- Outer sides and roof of a bench-top vacuum drying oven. It is lowered over the insulated chamber and must lift off for heater repairs.
- Datum, mm: x from the centreline, y back from the cabinet's front, z above the bench.
- Front frame: ends at y 14; outline 330 wide, top at z 368, top corners R19.
- Base plate: top at z 12, with 4 mm holes at x ±152, y 28, 178 and 328, and 4.5 mm holes for an earth bond at x ±152, y 110.
- A rear frame fits inside the back end, which finishes at y 356.
- Insulation inside: 280 wide over its tie wires, top at z 341.5.
- Two valves at x ±89 and a plug at x 0, all at y 307. The valve hexagons are 14.7 across corners and shift up to 2 mm in y when the chamber is set. Washers of 37 mm lie round them.
- Touchable faces stay below 60 °C over a 200 °C chamber.
- 400 a year.

One sheet wraps both sides and the roof, so the only long seam is the one to the front frame. It is 1.21 mm DC01 steel, laser-cut, folded at the bottom and rolled to R19 at the shoulders to match that frame. It is powder coated after welding.

The sides stand 25 mm outside the insulation boards. This air gap helps to keep them below 60 °C, which is still to be tested.

The bottom edges turn inward as 22 mm flanges, which take the base screws. They end at x ±143, so they pass the tie wires with 3 mm to spare on each side as the shell is lowered. Flanges of 26 mm would catch the wires.

The three roof holes are 20 mm. Round a 14.7 mm hexagon that leaves 2.7 mm, enough for the 2 mm by which the chamber may be shifted. Round the two valves, the 37 mm washers cover what remains open. The middle hole gets a 37 mm steel disc, screwed to two 2.7 mm pilot holes at x ±14, y 307. Without the disc, a fingertip reaches the plug 3.5 mm below the roof's face. The plug's steel stub brings it about 0.03 W/K from the chamber and the air takes away about 0.015 W/K, so over a 200 °C chamber it runs near 140 °C, some 80 °C above the limit. Under the disc the plug may come near 200 °C, but the air between them passes on less than 0.5 W, which warms the disc some 5 °C above the roof round it. This is to be tested along with the sides.

The disc is a new piece, asked of the designer of the valve washers: 1.2 mm thick, with two 4 mm holes 28 mm apart and two 3.5 x 9.5 mm tapping screws. The screws pass the plug's 16 mm coupling with 4 mm to spare.

Eight 2.7 mm pilot holes, six in the flanges and two in the roof, take tapping screws, and two 5.4 mm holes take pressed-in nuts for the earth bond.

The part in FreeCAD (millimetres):

```python
"""Shell."""

import FreeCAD as App
import Part
from FreeCAD import Vector

T = 1.21
PILOT = 2.7
CLINCH_M4 = 5.4
WIDTH, DEPTH, TOP, BOTTOM = 330, 356, 368, 12
ROOF_R = 19
FRAME_DEPTH = 14
SHELL_FLANGE = 22
SHELL_SCREW_X = 152
SHELL_SCREWS = [(s * SHELL_SCREW_X, y) for s in (-1, 1) for y in (28, DEPTH / 2, DEPTH - 28)]
SHELL_BONDS = [(s * SHELL_SCREW_X, 110) for s in (-1, 1)]
VALVE_X = 89
PORT_Y = 307
GAUGE_HOLE = 20
COVER_SCREWS = [(s * 14, PORT_Y) for s in (-1, 1)]  # for the disc over the hot plug


def rounded(inset):
    """The shell's outline as a solid block, with its sides, top and bottom moved in by the inset."""
    x, bottom, top = WIDTH / 2 - inset, BOTTOM + inset, TOP - inset
    block = Part.makeBox(2 * x, DEPTH - FRAME_DEPTH, top - bottom, Vector(-x, FRAME_DEPTH, bottom))
    for z, radius in ((bottom, 2 * T - inset), (top, ROOF_R - inset)):
        edges = [e for e in block.Edges
                 if abs(abs(e.CenterOfMass.x) - x) < 0.01 and abs(e.CenterOfMass.z - z) < 0.01]
        block = block.makeFillet(radius, edges)
    return block


def pierced(z, places, d, reach=3):
    """Round holes through the sheet that lies at height z."""
    return [Part.makeCylinder(d / 2, 2 * reach, Vector(x, y, z - reach)) for x, y in places]


flange = WIDTH / 2 - SHELL_FLANGE
shell = rounded(0).cut(rounded(T))
# opening between the bottom flanges
shell = shell.cut(Part.makeBox(2 * flange, DEPTH, 4 * T, Vector(-flange, 0, BOTTOM - 2 * T)))

holes = pierced(TOP, [(s * VALVE_X, PORT_Y) for s in (-1, 0, 1)], GAUGE_HOLE)
holes += pierced(TOP, COVER_SCREWS, PILOT)
holes += pierced(BOTTOM, SHELL_SCREWS, PILOT)
holes += pierced(BOTTOM, SHELL_BONDS, CLINCH_M4)
shell = shell.cut(holes)

result = shell
Part.show(result)
```
